Please close the rear of a robot's white head. Datum: the tilt axis at the robot's centre plane; y left, z up.

The wall lies against a metal carrier 25 mm behind the axis, with M3 threads at (y, z) -118, 80; -118, 108; 92, 108; 25, 132. It also closes a plastic shell with M3 threads at -136, 16; -135, 115; 25, 183; 111, 119. The shell may be a few tenths out. Its rear edge runs from y -143 to 123, flat at z 9, with a right shoulder at z 121 that rises 10 degrees into a hump of 98 mm radius about (25, 92).

Ear drives come through at y -85 and 70, z 85. Their screw heads stand 2 mm off the carrier, up to 25 mm toward the middle, 10 mm outward and 10 mm up and down. A neck 51 mm wide, centred on y 86, swings past the lower edge. A light hood is screwed on from behind at (-35, 24) and (10, 24). Five a year.

Two sets of threads compete for this wall: the carrier's are exact, the shell's are not. So the carrier's four screws are countersunk and locate the wall. The shell's four pass through 3.8 mm holes with flat seats, 7 mm wide and 1.5 mm deep, which let the shell sit 0.4 mm off in any direction.

The wall is a 3 mm plate that follows the shell's edge. It is sintered in PA12, because the hood's screws need bosses: two of them, 9 mm across, reach 8 mm into the head and give the tapping screws 10 mm of depth. A plain sheet would need separate nuts there. The plate is then filled and painted white.

Each ear drive gets a 40 x 25 mm opening, set off toward the middle, so the raised screw heads don't hold the plate off the carrier. A notch 53 mm wide in the lower edge leaves 1 mm on either side of the neck.

The model, in FreeCAD:

```python
"""Head back."""

import math
import FreeCAD as App
import Part
from FreeCAD import Vector


def tan(angle):
    return math.tan(math.radians(angle))


SIDES = (-1, 1)  # right, left
CLEAR = {2: 2.4, 3: 3.4, 4: 4.5, 5: 5.5, 8: 9}  # clearance holes; a tapped hole is drawn at its major diameter
SINK = {3: 6.72, 4: 8.96, 5: 11.2}  # countersinks for ISO 10642
PILOT = 2.3  # for 2.9 tapping screws in plastic
MAST_Y = 86
DRUM_W = 51
HEAD_Y = (-143, 123)
HEAD_FLOOR = 9
HUMP_R = 98
HUMP_Y = HEAD_Y[1] - HUMP_R
FACE_X, BACK_X, PLATE_T = 88, -28, 3
HEAD_ROWS = ((BACK_X + PLATE_T, 92, 121), (20, 118, 127), (60, 131, 130), (FACE_X, 134, 131))  # x, hump's centre, shoulder
SHELL_SCREWS = ((-136, 16), (-135, 115), (HUMP_Y, 183), (111, 119))
SHELL_HOLE, SHELL_SINK = 3.8, (7, 1.5)  # wide holes with flat seats take up what two sintered pieces differ by
CARRIER_T = 2
CARRIER_SCREWS = ((-118, 80), (-118, 108), (92, 108), (HUMP_Y, 132))
EAR_AXES = {-1: (-85, 85), 1: (70, 85)}
HOOD_SCREWS = ((-35, 24), (10, 24))
X_AXIS = Vector(1, 0, 0)


def fillet_arc(centre, start, end):
    """The short arc from start to end around centre."""
    radius = (start - centre).Length
    middle = centre + ((start - centre) + (end - centre)).normalize() * radius
    return Part.Arc(start, middle, end).toShape()


def head_outline(x, hump_z, shoulder_z):
    """The lopsided outline of the head, upright at x: a round hump on the left and a shoulder on the right."""
    right, left = HEAD_Y
    low = HEAD_FLOOR
    slope, corner, hollow, foot = 10, 10, 45, 4
    along = Vector(0, 1, tan(slope)).normalize()
    up = Vector(0, -along.z, along.y)
    shoulder = Vector(x, right, shoulder_z)
    hump = Vector(x, HUMP_Y, hump_z)

    # the hollow touches both the shoulder's slope and the hump
    to_hump = hump - shoulder
    reach = math.sqrt((HUMP_R + hollow) ** 2 - (hollow - to_hump.dot(up)) ** 2)
    slope_end = shoulder + along * (to_hump.dot(along) - reach)
    hollow_centre = slope_end + up * hollow
    hump_end = hump + (hollow_centre - hump).normalize() * HUMP_R

    setback = corner * tan(45 - slope / 2)
    slope_start = shoulder + along * setback
    side_top = Vector(x, right, shoulder_z - setback)
    side_low = Vector(x, right, low + foot)
    floor_right = Vector(x, right + foot, low)
    floor_left = Vector(x, left - foot, low)
    left_low = Vector(x, left, low + foot)
    hump_start = Vector(x, left, hump_z)

    edges = [
        Part.LineSegment(floor_right, floor_left).toShape(),
        fillet_arc(Vector(x, left - foot, low + foot), floor_left, left_low),
        Part.LineSegment(left_low, hump_start).toShape(),
        Part.Arc(hump_start, Vector(x, HUMP_Y, hump_z + HUMP_R), hump_end).toShape(),
        fillet_arc(hollow_centre, hump_end, slope_end),
        Part.LineSegment(slope_end, slope_start).toShape(),
        fillet_arc(Vector(x, right + corner, shoulder_z - setback), slope_start, side_top),
        Part.LineSegment(side_top, side_low).toShape(),
        fillet_arc(Vector(x, right + foot, low + foot), side_low, floor_right),
    ]
    return Part.Face(Part.Wire(edges))


CARRIER_X = BACK_X + PLATE_T + CARRIER_T  # the inside of the carrier's back

back = head_outline(BACK_X, *HEAD_ROWS[0][1:]).extrude(Vector(PLATE_T, 0, 0))

cuts = []
# clears the knuckle
cuts.append(Part.makeBox(3 * PLATE_T, DRUM_W + 2, 12,
                         Vector(BACK_X - 1.5 * PLATE_T, MAST_Y - (DRUM_W + 2) / 2, HEAD_FLOOR - 6)))
for s in SIDES:
    y, z = EAR_AXES[s]
    cuts.append(Part.makeBox(4 * PLATE_T, 40, 25, Vector(CARRIER_X - 2 * PLATE_T, y - 7 * s - 20, z - 12.5)))
for y, z in CARRIER_SCREWS:
    place = Vector(BACK_X, y, z)
    cuts.append(Part.makeCylinder(CLEAR[3] / 2, PLATE_T, place, X_AXIS))
    cuts.append(Part.makeCone(SINK[3] / 2, CLEAR[3] / 2, (SINK[3] - CLEAR[3]) / 2, place, X_AXIS))
for y, z in SHELL_SCREWS:
    place = Vector(BACK_X, y, z)
    cuts.append(Part.makeCylinder(SHELL_HOLE / 2, PLATE_T, place, X_AXIS))
    cuts.append(Part.makeCylinder(SHELL_SINK[0] / 2, SHELL_SINK[1], place, X_AXIS))
back = back.cut(cuts)

posts = [Part.makeCylinder(4.5, 8, Vector(BACK_X + PLATE_T, y, z), X_AXIS) for y, z in HOOD_SCREWS]
back = back.multiFuse(posts).removeSplitter()
back = back.cut([Part.makeCylinder(PILOT / 2, 10, Vector(BACK_X, y, z), X_AXIS) for y, z in HOOD_SCREWS])

result = back.removeSplitter()
Part.show(result)
```
